In a ride-on car's gearbox, this pinion drives the output wheel and must also be the bearing for itself and the plastic wheel that turns it, without relying on regreasing. It runs at up to 617 rpm on a fixed, hardened 8 mm pin; with the base's thrust land as height 0, the acetal output wheel (44 teeth, module 1.75, 20 degrees, shift -0.45, teeth thickened 0.4 mm, widening upward at 0.55 degrees a side) lies 46.375 mm away between 0.3 and 16.3, and the driving wheel starts at 17.6 and offers a socket 5.2 mm deep, of any form. A blocked road wheel puts 4.9 N m through it, and we build 200,000 a year.

Sintered steel answers both jobs: the teeth come straight from the press, and the pores hold oil for the bore. Nine teeth give the 44:9 reduction at this centre distance. At stall they carry 4.9 / 0.0079 = about 620 N. Steel has strength to spare, so I thin them by 0.65 mm and leave the thickness to the plastic wheel.

Over the 16 mm of mesh the teeth taper against the wheel's draft, so the whole face bears. Above that they run straight into the driving wheel's socket and serve as the key, which makes the pinion 22.5 mm long with no separate spline. The roots are flat with rounded corners and leave room for the wheel's tips.

The bore is 8.05 mm, for 0.05 mm of play. About 2.4 mm of steel remains between it and the roots, and both its load and its speed are low for an oil-filled bearing.

The model, in CadQuery:

```python
"""Middle pinion. Its lower end is on z = 0, which is 0.3 mm above the base's thrust land; the driving wheel's socket is at the top."""

import math
import cadquery as cq


class Stage:
    def __init__(self, module, pinion, wheel, shift, addendum, corner, clearance, thinned):
        self.module, self.pinion, self.wheel, self.shift = module, pinion, wheel, shift
        self.addendum, self.corner, self.clearance, self.thinned = addendum, corner, clearance, thinned


STAGE_3 = Stage(1.75, 9, 44, 0.45, 0.7, 0.38, 0.45, (0.65, -0.4))  # the steel pinion gives thickness to the plastic wheel
PRESSURE_ANGLE = 20
ROOT_ROUND = 0.3  # in modules
FINE_DRAFT = 0.55
LEAD_IN = 0.4
MIDDLE_PINION_L, MIDDLE_PINION_BORE = 22.5, 8.05
OUTPUT_WHEEL_W = 16


def lean(height, angle):
    """How far a drafted wall moves in over its height."""
    return height * math.tan(math.radians(angle))


def polar(radius, angle):
    return radius * math.cos(angle), radius * math.sin(angle)


def tip_radius(stage, pinion=False):
    return stage.module * (stage.pinion / 2 + stage.shift + stage.addendum if pinion else stage.wheel / 2 - stage.shift + 1)


def root_radius(stage, pinion=False):
    """It clears the tips of the stage's other gear."""
    return stage.module * (stage.pinion + stage.wheel) / 2 - tip_radius(stage, not pinion) - stage.clearance


def pinion_outline(z, stage, inset=0):
    """Involute teeth with flat roots and rounded corners; one tooth points along +x. inset: the draft, all round."""
    module, teeth = stage.module, stage.pinion
    pressure, pitch_r = math.radians(PRESSURE_ANGLE), module * teeth / 2
    base_r = pitch_r * math.cos(pressure)
    tip_r, root_r = tip_radius(stage, True) - inset, root_radius(stage, True) - inset
    foot_r = max(base_r, root_r + ROOT_ROUND * module)
    thickness = module * (math.pi / 2 + 2 * stage.shift * math.tan(pressure)) - stage.thinned[0]
    half = thickness / (2 * pitch_r) + math.tan(pressure) - pressure - inset / base_r
    first, last = (math.sqrt((r / base_r) ** 2 - 1) for r in (foot_r, tip_r))
    rolls = [math.sqrt(first**2 + (last**2 - first**2) * k / 6) for k in range(7)]
    flank = [(base_r * math.hypot(1, roll), half - roll + math.atan(roll)) for roll in rolls]
    step, foot = 2 * math.pi / teeth, flank[0][1]

    # Radial flanks down to a flat root leave room for the corners of the wheel's tips
    half_gap = step / 2 - foot
    corner_r = root_r / math.cos(half_gap)
    setback = (stage.corner * module + inset) * math.tan(math.pi / 4 - half_gap / 2)  # from a corner to the ends of its round
    half_flat = root_r * math.tan(half_gap) - setback
    flat_r, flat_angle = math.hypot(root_r, half_flat), math.atan2(half_flat, root_r)

    outline = cq.Workplane("XY", origin=(0, 0, z)).moveTo(*polar(flank[0][0], -foot))
    for k in range(teeth):
        turn = k * step
        middle = turn + step / 2
        outline = (
            outline.spline([polar(r, turn - a) for r, a in flank[1:]], includeCurrent=True)
            .threePointArc(polar(tip_r, turn), polar(flank[-1][0], turn + flank[-1][1]))
            .spline([polar(r, turn + a) for r, a in reversed(flank[:-1])], includeCurrent=True)
            .lineTo(*polar(corner_r + setback, turn + foot))
            .tangentArcPoint(polar(flat_r, middle - flat_angle), relative=False)
            .lineTo(*polar(flat_r, middle + flat_angle))
            .tangentArcPoint(polar(corner_r + setback, turn + step - foot), relative=False)
            .lineTo(*polar(foot_r, turn + step - foot))
        )
    return outline.close().val()


FLANK_LEAN = lean(OUTPUT_WHEEL_W / 2, FINE_DRAFT)
MIDDLE_PINION_ROWS = [(0, -FLANK_LEAN), (OUTPUT_WHEEL_W, FLANK_LEAN), (MIDDLE_PINION_L, FLANK_LEAN)]  # height, inset


def make_middle_pinion():
    # Tapered where it meets the output wheel, and straight where it enters the socket
    teeth = cq.Solid.makeLoft([pinion_outline(z, STAGE_3, inset) for z, inset in MIDDLE_PINION_ROWS], True)
    bore = cq.Workplane("XY").circle(MIDDLE_PINION_BORE / 2).extrude(MIDDLE_PINION_L)
    return (
        cq.Workplane(obj=teeth)
        .cut(bore)
        .edges(cq.selectors.NearestToPointSelector((0, 0, 0)))  # the bore's lower rim
        .chamfer(LEAD_IN)
    )


result = make_middle_pinion()
```
